Each arm of our dinosaur is soft foam and needs something inside that survives a visitor hanging on the hand. This is the right one.

Datum is the shoulder axis in the figure's middle plane: x forward, y outward, z up. The shoulder shaft has a 10.2 mm socket, from its mouth at y = 84 to its bottom at y = 62. An M4 bolt crosses it at y = 69 and a set screw presses in at y = 79; with the arm at mid swing, as given here, both enter from ahead and below, at 45°. The foam's centreline passes (57, 183, −110), (45, 195, −188), (53, 200, −216) and (139, 206, −251) and ends in the palm at (174, 206, −294). The forearm is only 22 mm thick and the wrist 16 mm. In the palm a 3 mm finger wire is welded on.

At the end of its swing the arm meets a stop, so the full 100 N at the palm reaches the socket. 40 a year.

From shoulder axis to palm is 342 mm, so 100 N pushed sideways puts 34 N m on the rod at the socket. The socket fixes the diameter at 10 mm, and there the stress is 348 MPa. S355 would be at its yield point, with nothing left for the cross hole. I use 42CrMo4, bent soft and drilled. The finger wire, of the same steel, is welded on with the joint preheated to about 300 °C, and only then is the whole hardened and tempered; welded after hardening, the joint would be brittle and could crack in the hand.

One rod follows the arm, with 20 mm bend radii, out of the shoulder, down the upper arm and along the forearm. A 10 mm rod leaves 4.6 mm of foam above it and 7.4 mm below it at the thin forearm, and about 3 mm at the wrist. The bends also keep the cast foam from turning on the rod.

The inner end fills the 22 mm socket. A 4.1 mm cross hole takes the bolt that carries the arm's torque. At the palm the rod stops 1.5 mm short of the finger wire's centre, so the wire lies against its end for welding.

The part in FreeCAD (millimetres):

```python
"""Right arm core, drawn where it lies in the figure: z = 0 is the floor, the shoulder axis runs through x = 132, z = 1168, and outward is -y."""

import math
import FreeCAD as App
import Part
from FreeCAD import Vector

SHOULDER = (132, 1168)  # x and z of the shoulder axis
HAND = Vector(306, -206, 874)  # the palm
FINGER_WIRE = 3
SHOULDER_HALF = 84
ARM_ROD = 10
ARM_SOCKET = 22
ARM_BEND = 20
ARM_BOLT = -69
ARM_BOLT_HOLE = 4.1
ARM_SCREW_TURN = -30
FOREARM = [Vector(187, -185, 1060), Vector(178, -199, 954), Vector(272, -206, 919)]
RIGHT_CORE = [Vector(SHOULDER[0], -(SHOULDER_HALF - ARM_SOCKET), SHOULDER[1]), Vector(SHOULDER[0], -170, SHOULDER[1]), *FOREARM,
              HAND + (FOREARM[-1] - HAND).normalize() * (FINGER_WIRE / 2)]  # it ends at the finger wire
LEVER_ANGLE = -75  # of the shoulder lever, from x towards z


def bent_line(points, radius):
    edges = []
    start = points[0]
    for before, corner, after in zip(points, points[1:], points[2:]):
        u = (before - corner).normalize()
        v = (after - corner).normalize()
        half = u.getAngle(v) / 2
        setback = radius / math.tan(half)
        middle = corner + (u + v).normalize() * (radius / math.sin(half) - radius)
        arc_start = corner + u * setback
        arc_end = corner + v * setback
        edges.append(Part.LineSegment(start, arc_start).toShape())
        edges.append(Part.Arc(arc_start, middle, arc_end).toShape())
        start = arc_end
    edges.append(Part.LineSegment(start, points[-1]).toShape())
    return Part.Wire(edges)


def bent(points, radius, diameter):
    """Rod, bent along a path."""
    profile = Part.Wire([Part.Circle(points[0], points[1] - points[0], diameter / 2).toShape()])
    return bent_line(points, radius).makePipeShell([profile], True, False)


def on_shoulder(along, out):
    """A screw across the shoulder shaft, its top so far from the axis."""
    angle = math.radians(LEVER_ANGLE - ARM_SCREW_TURN)
    direction = Vector(math.cos(angle), 0, math.sin(angle))
    return Vector(SHOULDER[0], along, SHOULDER[1]) + direction * out, direction


core = bent(RIGHT_CORE, ARM_BEND, ARM_ROD)
top, direction = on_shoulder(ARM_BOLT, ARM_ROD)
hole = Part.makeCylinder(ARM_BOLT_HOLE / 2, 2 * ARM_ROD, top, direction * -1)

result = core.cut(hole)
Part.show(result)
```
